We need the box that is cemented into the floor and holds a hydraulic door closer. Origin: middle of the box's underside, y toward the pivot, z up, in mm.

- The closer drops in from above. It spans y −133.5 to 134 and x ±50, and its top is flush with the rim at z 45. It must be free to move 2.5 each way across, 6 in all along, and 2 down from its base at z 3.5.
- Its M5 bolts, with heads 3.5 thick, press on the side walls at z 39, y 26 and −58.5, and on the tail wall at x −27. Door torque puts about 560 N on a side bolt. Set screws stand on the floor.
- The cover plate takes four 3 mm screws at x ±46, y −3.5 and −95.5. There the closer stays within x ±35.5.
- The pocket in the floor allows 310 × 120 × 50.

Wet cement outside, damp inside. 50,000 a year.

Wet cement and 50,000 a year point to galvanised DX51D strip, 1 mm thick, blanked in a progressive die and folded from one piece. Welding would burn off the zinc at the corners, so flaps on the side walls lie inside the end walls, and a 5 mm lip on each end wall is hemmed over each flap to lock it.

The box is 277 × 108 × 45 mm outside, so 275 × 106 inside. That leaves the closer 3 mm each side, 3.5 mm at the head and 4 mm at the tail cap. The floor's top is at z 1, which gives 2.5 mm of lowering.

Four tabs fold inward 0.8 mm below the rim for the cover's screws. They are 14 mm wide and end at x 38.5, clear of the closer's 35.5 as it drops in. Their holes are slots of 7.5 × 3.5 mm, so that the 3 mm screws can shift across the box. The slots give the screws no thread, and a loose nut cannot be held under a tab once the cover is on. So each tab takes a zinc-flaked M3 spring clip nut for 1 mm sheet, 10 mm wide and with its hole 7 mm from its bend, pushed over the tab's edge on the tail side before the cover goes on. There it stays clear of the closer and slides with its screw, 2.2 mm inward and 1 mm outward, where it meets the tab's bend. The clips' upper leaves are about 0.5 mm thick and would lift the cover if the tabs lay level with the rim; 0.8 mm down, they clear it by 0.3 mm. Notches 2.5 mm wide beside each tab let it fold without tearing the wall.

The part in FreeCAD (millimetres):

```python
"""Cement box."""

import math
import FreeCAD as App
import Part
from FreeCAD import Vector

BOX_L, BOX_W, BOX_H, SHEET, BEND_R = 277, 108, 45, 1, 1
TAB_YS, TAB_W, TAB_REACH, TAB_RELIEF = (-3.5, -95.5), 14, 15.5, 2.5
TAB_SLOT_X, TAB_SLOT_L, TAB_SLOT_W = 46, 7.5, 3.5
TAB_Z = BOX_H - 0.8  # the upper leaves of the M3 clip nuts lie between tabs and cover
FLAP_REACH, FLAP_Z0, FLAP_Z1, LAP_GAP = 15, 3.5, BOX_H - 1.5, 0.3
LIP_X, LIP_W, LIP_LEG, LIP_RELIEF = 44.5, 5, 4, 2
BEND_OUT = BEND_R + SHEET
HEM_R = SHEET / 2 + LAP_GAP
FLAP_Y = BOX_L / 2 - SHEET - LAP_GAP  # the corner flaps lie inside the end walls
HEM_Z = BOX_H - HEM_R - SHEET
X, Y, Z = Vector(1, 0, 0), Vector(0, 1, 0), Vector(0, 0, 1)


def make_face(*curves):
    """The flat face within a closed run of curves."""
    return Part.Face(Part.Wire([curve.toShape() for curve in curves]))


def bend_section(corner, dir_a, dir_b, leg_a, leg_b):
    """The section of a bend in the box's sheet, with its outer corner at corner and two signed legs."""
    def at(a, b):
        return corner + dir_a * a + dir_b * b

    ta, tb = math.copysign(SHEET, leg_a), math.copysign(SHEET, leg_b)
    ra, rb = math.copysign(BEND_OUT, leg_a), math.copysign(BEND_OUT, leg_b)
    c = math.cos(math.radians(45))
    return make_face(
        Part.LineSegment(at(leg_a, 0), at(ra, 0)),
        Part.Arc(at(ra, 0), at(ra - ra * c, rb - rb * c), at(0, rb)),
        Part.LineSegment(at(0, rb), at(0, leg_b)),
        Part.LineSegment(at(0, leg_b), at(ta, leg_b)),
        Part.LineSegment(at(ta, leg_b), at(ta, rb)),
        Part.Arc(at(ta, rb), at(ra - (ra - ta) * c, rb - (rb - tb) * c), at(ra, tb)),
        Part.LineSegment(at(ra, tb), at(leg_a, tb)),
        Part.LineSegment(at(leg_a, tb), at(leg_a, 0)),
    )


side, end = BOX_W / 2, BOX_L / 2

# floor and side wall
box = bend_section(Vector(side, 0, 0), X, Z, -side, BOX_H).extrude(Y * (FLAP_Y - BEND_OUT - SHEET))

# end wall
box = box.fuse(bend_section(Vector(0, end, 0), Y, Z, -FLAP_REACH, BOX_H).extrude(X * (side - BEND_OUT)))

# corner flap
box = box.fuse(
    bend_section(Vector(side, FLAP_Y, FLAP_Z0), X, Y, -FLAP_REACH, -2 * BEND_OUT)
    .extrude(Z * (FLAP_Z1 - FLAP_Z0))
)

# lip, hemmed over the flap to lock the corner
relief_w = LIP_W + 2 * LIP_RELIEF
box = box.cut(
    Part.makeBox(relief_w, 2 * SHEET, BOX_H, Vector(LIP_X - relief_w / 2, end - SHEET, HEM_Z - SHEET))
)
hem_out = HEM_R + SHEET
lip = make_face(
    Part.LineSegment(Vector(0, -hem_out, -LIP_LEG), Vector(0, -hem_out, 0)),
    Part.Arc(Vector(0, -hem_out, 0), Vector(0, 0, hem_out), Vector(0, hem_out, 0)),
    Part.LineSegment(Vector(0, hem_out, 0), Vector(0, hem_out, -LIP_LEG)),
    Part.LineSegment(Vector(0, hem_out, -LIP_LEG), Vector(0, HEM_R, -LIP_LEG)),
    Part.LineSegment(Vector(0, HEM_R, -LIP_LEG), Vector(0, HEM_R, 0)),
    Part.Arc(Vector(0, HEM_R, 0), Vector(0, 0, HEM_R), Vector(0, -HEM_R, 0)),
    Part.LineSegment(Vector(0, -HEM_R, 0), Vector(0, -HEM_R, -LIP_LEG)),
    Part.LineSegment(Vector(0, -HEM_R, -LIP_LEG), Vector(0, -hem_out, -LIP_LEG)),
).extrude(X * LIP_W)
lip.translate(Vector(LIP_X - LIP_W / 2, FLAP_Y - SHEET / 2, HEM_Z))
box = box.fuse(lip).removeSplitter()
box = box.fuse(box.mirror(Vector(0, 0, 0), Y)).removeSplitter()

slot_r = TAB_SLOT_W / 2
slot_x0 = TAB_SLOT_X - TAB_SLOT_L / 2
slot_x1 = TAB_SLOT_X + TAB_SLOT_L / 2
for y in TAB_YS:  # tabs for the cover's screws
    relief_w = TAB_W + 2 * TAB_RELIEF
    relief = Part.makeBox(
        2 * BEND_OUT, relief_w, BOX_H,
        Vector(side - BEND_OUT, y - relief_w / 2, TAB_Z - BEND_OUT - SHEET),
    )
    tab = (
        bend_section(Vector(side, y - TAB_W / 2, TAB_Z), X, Z, -TAB_REACH, -2 * BEND_OUT)
        .extrude(Y * TAB_W)
    )
    p1 = Vector(slot_x0 + slot_r, y - slot_r, TAB_Z)
    p2 = Vector(slot_x1 - slot_r, y - slot_r, TAB_Z)
    p3 = Vector(slot_x1 - slot_r, y + slot_r, TAB_Z)
    p4 = Vector(slot_x0 + slot_r, y + slot_r, TAB_Z)
    slot = make_face(
        Part.LineSegment(p1, p2),
        Part.Arc(p2, Vector(slot_x1, y, TAB_Z), p3),
        Part.LineSegment(p3, p4),
        Part.Arc(p4, Vector(slot_x0, y, TAB_Z), p1),
    ).extrude(Z * -SHEET)
    box = box.cut(relief).fuse(tab).cut(slot)

result = box.fuse(box.mirror(Vector(0, 0, 0), X)).removeSplitter()
Part.show(result)
```
